This plate is the chassis datum of a 65 kg indoor robot; 1,500 a year. From its centre (x across, y rearward), eight pillars with pegs 9 mm in diameter and 3.5 long stand at (±188, ±106) and (±148, ±48); the inner four guide the suspension. Casters at (±160, ±208) carry 70 N each and sweep a 46 mm radius. Their brackets, turned 25° to the corners, have M4 holes at ±68, ±18. Hub motors of 165 × 44 mm at x = ±200, their 40 × 52 clamps at x = ±148, and a 170 × 230 battery with hold-downs 217 wide at its ends enter from below. The battery's tray has M4 holes at (±117.5, ±60) and (±70, ±126). M4 screws pass upward at (±223, ±118), (±66, ±243), (±56, 148), (±56, 208) and (±51, -215). M12 sensors sit at (±216, 228), an 18 mm hose at (109, 24). The skirt leaves 494 × 549 mm.

Everything in the base is located from this plate, so it is one flat sheet of 4 mm steel, laser cut, then reamed and tapped. Four millimetres give an M4 thread 5.7 turns, which saves nuts at the brackets and the battery tray. They also hide the 3.5 mm pegs, so the pillar screws clamp on the plate and not on the peg.

The pillar holes are 9 mm; reaming them keeps the guide rods parallel. The caster notches are 100 mm wide, 4 mm clear of the sweep on each side, and open outward. Small lugs left in the rear notches hold the sensors.

Each wheel window is 58 × 172 mm and runs into a 56 mm square one for the clamp, so a motor goes in complete. An 18 mm strip remains outside the wheel. The battery opening is 175 × 238 mm and widens to 221 at both ends, where the hold-down feet pass.

The part in FreeCAD (millimetres):

```python
"""Bottom plate."""

import math
import FreeCAD as App
import Part
from FreeCAD import Vector

SIDES = (1, -1)
CLEAR = {3: 3.4, 4: 4.5, 5: 5.5, 6: 6.6}  # clearance holes


def grid(x, y, centre=(0, 0)):
    """The four corners at plus and minus x and y."""
    return [(centre[0] + i * x, centre[1] + j * y) for j in SIDES for i in SIDES]


def tan(degrees):
    return math.tan(math.radians(degrees))


BASE_HALF_W, BASE_HALF_L, BASE_BOW, FRONT_R, REAR_R = 246.4, 275, 720, 75, 60
SLOT_Z = 163
SKIRT_TAPER, SHELL_TAPER = 2, 8
SKIRT_WALL = 3.5  # it takes the knocks
SKIRT_TOWERS = grid(223, 118) + grid(66, 243)
OVERFLOW_AT = (109, 24)
DOWN_HOSE = (14, 18)
DOCK_Y = BASE_HALF_L - 3  # flat at the rear
SENSOR_D = 12
REAR_CLIFF = [(216, 228), (-216, 228)]  # they look straight down, behind and outboard of the rear casters
PLATE_Z = 30
PLATE_T = 4
PLATE_TOP = PLATE_Z + PLATE_T
PEG_D = 9
POSTS = grid(188, 106)
CASTERS = grid(160, 208)
CASTER_WELL = 100
HAT_HOLES = grid(68, 18)
HAT_TURN = 25
BATTERY = (170, 230, 100)
BAY = (221, 238)
STRAP_NOTCH = 46
BAY_SCREWS = grid(117.5, 60) + grid(70, 126)
DRIVER_AT = (0, 178)
DRIVER_HOLES = grid(56, 30)
LIDAR_AT = (0, -215)
LIDAR_FEET = [(51, 0), (-51, 0)]
WHEEL_D = 165
WHEEL_X = 200
TYRE_W = 44
ROD_X = 148
ROD_Y = 48
RODS = grid(ROD_X, ROD_Y)
CARRIER = (40, 128, 80)
CLAMP_STEP = 56


def about(centre, places):
    return [(centre[0] + x, centre[1] + y) for x, y in places]


def base_plan(z, inset=0.0):
    """The outline of the base at a height."""
    grow = (SLOT_Z - z) * tan(SKIRT_TAPER if z < SLOT_Z else SHELL_TAPER) - inset
    half_w = BASE_HALF_W + grow
    bow = BASE_BOW + grow
    bow_y = BASE_BOW - BASE_HALF_L

    def corner(i, j, r):
        """Start, middle and end of a rounded corner, from the side to the bowed end."""
        x = half_w - r
        y = math.sqrt((bow - r) ** 2 - x ** 2) - bow_y
        a = math.atan2(y + bow_y, x)
        points = [(half_w, y),
                  (x + r * math.cos(a / 2), y + r * math.sin(a / 2)),
                  (bow * math.cos(a), bow * math.sin(a) - bow_y)]
        return [Vector(i * px, j * py, z) for px, py in points]

    rear_right = corner(1, 1, REAR_R + grow)
    rear_left = corner(-1, 1, REAR_R + grow)
    front_left = corner(-1, -1, FRONT_R + grow)
    front_right = corner(1, -1, FRONT_R + grow)
    curves = [
        Part.LineSegment(front_right[0], rear_right[0]),
        Part.Arc(*rear_right),
        Part.Arc(rear_right[2], Vector(0, bow - bow_y, z), rear_left[2]),
        Part.Arc(*reversed(rear_left)),
        Part.LineSegment(rear_left[0], front_left[0]),
        Part.Arc(*front_left),
        Part.Arc(front_left[2], Vector(0, bow_y - bow, z), front_right[2]),
        Part.Arc(*reversed(front_right)),
    ]
    return Part.Face(Part.Wire([c.toShape() for c in curves]))


def pin(x, y, d):
    """A round cutter through the plate."""
    return Part.makeCylinder(d / 2, PLATE_T + 2, Vector(x, y, -1))


def window(x, y, w, l, r):
    """A cutter through the plate with rounded corners, centred at x and y."""
    box = Part.makeBox(w, l, PLATE_T + 2, Vector(x - w / 2, y - l / 2, -1))
    return box.makeFillet(r, [e for e in box.Edges if e.BoundBox.ZLength > 1])


def caster_well():
    """A slot from the caster's axis outward, along -Y."""
    r, end = CASTER_WELL / 2, -CASTER_WELL
    curves = [
        Part.LineSegment(Vector(r, end, -1), Vector(r, 0, -1)),
        Part.Arc(Vector(r, 0, -1), Vector(0, r, -1), Vector(-r, 0, -1)),
        Part.LineSegment(Vector(-r, 0, -1), Vector(-r, end, -1)),
        Part.Arc(Vector(-r, end, -1), Vector(0, end - r, -1), Vector(r, end, -1)),
    ]
    return Part.Face(Part.Wire([c.toShape() for c in curves])).extrude(Vector(0, 0, PLATE_T + 2))


CASTER_SEATS = [App.Placement(Vector(x, y, 0), App.Rotation(Vector(0, 0, 1), 180 * (y > 0) - math.copysign(HAT_TURN, x * y)))
                for x, y in CASTERS]  # each follows its corner, with -Y outward
HAT_SCREWS = [tuple(seat.multVec(Vector(x, y, 0)))[:2] for seat in CASTER_SEATS for x, y in HAT_HOLES]

plate = base_plan(PLATE_TOP, SKIRT_WALL + 1).translated(Vector(0, 0, -PLATE_TOP)).extrude(Vector(0, 0, PLATE_T))
plate = plate.cut(Part.makeBox(200, 100, 3 * PLATE_T, Vector(-100, DOCK_Y - 1, -1.5 * PLATE_T)))

# lugs for the sensors, clear of the casters' sweep
lugs = []
for x, y in REAR_CLIFF:
    lug = pin(x, y, SENSOR_D + 10)
    if x < 0:
        lug.rotate(Vector(x, y, 0), Vector(0, 0, 1), 180)  # seam outboard
    lugs.append(lug)
for seat in CASTER_SEATS:
    well = caster_well().transformed(seat.toMatrix())
    if seat.Base.y > 0:
        well = well.cut(lugs)
    plate = plate.cut(well)

# The battery, the hub motors and their clamps go in and out from below
bay = window(0, 0, BATTERY[0] + 5, BAY[1], 5)
windows = [window(0, s * (BAY[1] - STRAP_NOTCH) / 2, BAY[0], STRAP_NOTCH, 5) for s in SIDES]
windows += [window(s * (WHEEL_X - 1), 0, TYRE_W + 14, WHEEL_D + 7, 8) for s in SIDES]
windows += [window(s * (ROD_X + 6), 0, CARRIER[0] + 16, CLAMP_STEP, 5) for s in SIDES]
plate = plate.cut(bay.multiFuse(windows).removeSplitter())

holes = []
for places, d in ((POSTS + RODS, PEG_D), (REAR_CLIFF, SENSOR_D + 0.4), ([OVERFLOW_AT], DOWN_HOSE[1] + 1),
                  (HAT_SCREWS + BAY_SCREWS, 4), (SKIRT_TOWERS + about(DRIVER_AT, DRIVER_HOLES) + about(LIDAR_AT, LIDAR_FEET), CLEAR[4])):
    holes += [pin(x, y, d) for x, y in places]

result = plate.cut(holes).removeSplitter()
Part.show(result)
```
